A small planetary gearbox needs its planet gears, three in each of two equal stages. The sun has 12 teeth and the fixed ring 48, both nylon, greased, module 0.4 with a 20° pressure angle. Tip and root are 5.6 and 3.8 mm across on the sun, 18.6 and 20.2 mm on the ring.

Datum is the face of the carrier's disc. The pins that carry the planets, acetal in the output stage and nylon in the input stage, are 2.4 mm thick and 2.9 mm long, on a circle of 6.0 mm radius. The next piece begins 3.0 mm from the datum and turns at another speed. The pins have no heads, so it is all that keeps the planets on, and only a smooth face may touch it.

The worst load is in the output stage at stall: 0.11 N·m on the carrier, which is 6.1 N on each pin. The fastest is the input stage, where a planet spins on its pin at about 5,300 rpm. We need 180,000 a year.

Between a 12-tooth sun and a 48-tooth ring only (48 − 12) / 2 = 18 teeth fit. The tip is 7.9 mm and the root 6.2 mm across, which leaves 0.1 mm or more at every root.

The gear is moulded in acetal, since both partners are nylon and unlike plastics wear less on each other. Only on the output stage's pins does acetal run on acetal; it turns there at a fifth of the input stage's speed, and the grease has to keep the wear down. The width is 2.3 mm. With 0.1 mm of play at the disc, that leaves 0.6 mm to the next piece. But nothing holds the planet there: it can slide 0.7 mm along its pin, and on a plain face the mark of a gate, up to 0.5 mm high, then scrapes the next piece. So the gate sits in a dimple in that face, 1.0 mm across and 0.6 mm deep, midway between the bore and the roots. The mark stays at least 0.1 mm below the face, and 0.4 mm of wall remains on either side of the dimple. At stall each tooth carries half the pin's load: 3.1 × 0.85 × 6 / (2.3 × 0.60²) = 19 MPa, well within acetal.

The bore is 2.6 mm, so it runs freely on the pin with 0.2 mm of play, and 1.8 mm of wall remains under the teeth. The whole outline lies in one wire-eroded cavity, so the teeth meet no parting line.

CAD program (CadQuery, mm):

```python
"""Planet: z = 0 is its face toward the carrier's disc, 0.1 mm from the datum."""

import math
import cadquery as cq

PRESSURE = 20
FINE_MODULE = 0.4
PLANET_TEETH = 18
PLANET_TIP_D = 7.9
PLANET_ROOT_D = 6.2
FINE_THINNING = 0.04
PLANET_T = 2.3
PLANET_PIN_D = 2.4
RUNNING_PLAY = 0.2
GATE_DIMPLE_D, GATE_DIMPLE_DEPTH = 1.0, 0.6  # sinks a gate's mark, up to 0.5 high


def polar(radius, angle):
    return radius * math.cos(math.radians(angle)), radius * math.sin(math.radians(angle))


def gear_profile(module, teeth, tip_d, root_d, thinning):
    """Involute teeth, the first on +X; under the base circle the flanks run radially."""
    pitch_r = module * teeth / 2
    base_r = pitch_r * math.cos(math.radians(PRESSURE))

    def involute(radius):
        roll = math.acos(min(base_r / radius, 1))
        return math.tan(roll) - roll

    def half(radius):
        return math.degrees((math.pi * module / 2 - thinning) / (2 * pitch_r) + involute(pitch_r) - involute(radius))

    root_r, tip_r = root_d / 2, tip_d / 2
    mid_r = (base_r + tip_r) / 2
    step = 360 / teeth
    gear = cq.Workplane("XY").moveTo(*polar(root_r, -half(root_r)))
    for i in range(teeth):
        angle = i * step
        gear = (
            gear.lineTo(*polar(base_r, angle - half(base_r)))
            .threePointArc(polar(mid_r, angle - half(mid_r)), polar(tip_r, angle - half(tip_r)))
            .threePointArc(polar(tip_r, angle), polar(tip_r, angle + half(tip_r)))
            .threePointArc(polar(mid_r, angle + half(mid_r)), polar(base_r, angle + half(base_r)))
            .lineTo(*polar(root_r, angle + half(root_r)))
            .threePointArc(polar(root_r, angle + step / 2), polar(root_r, angle + step - half(root_r)))
        )
    return gear.close()


planet = (
    gear_profile(FINE_MODULE, PLANET_TEETH, PLANET_TIP_D, PLANET_ROOT_D, FINE_THINNING)
    .extrude(PLANET_T)
    .faces(">Z")
    .workplane(origin=(0, 0, 0))
    .hole(PLANET_PIN_D + RUNNING_PLAY)
    .faces(">Z")
    .workplane(origin=(0, 0, 0))
    .moveTo((PLANET_PIN_D + RUNNING_PLAY + PLANET_ROOT_D) / 4, 0)  # midway between bore and roots
    .circle(GATE_DIMPLE_D / 2)
    .cutBlind(-GATE_DIMPLE_DEPTH)
)

result = planet
```
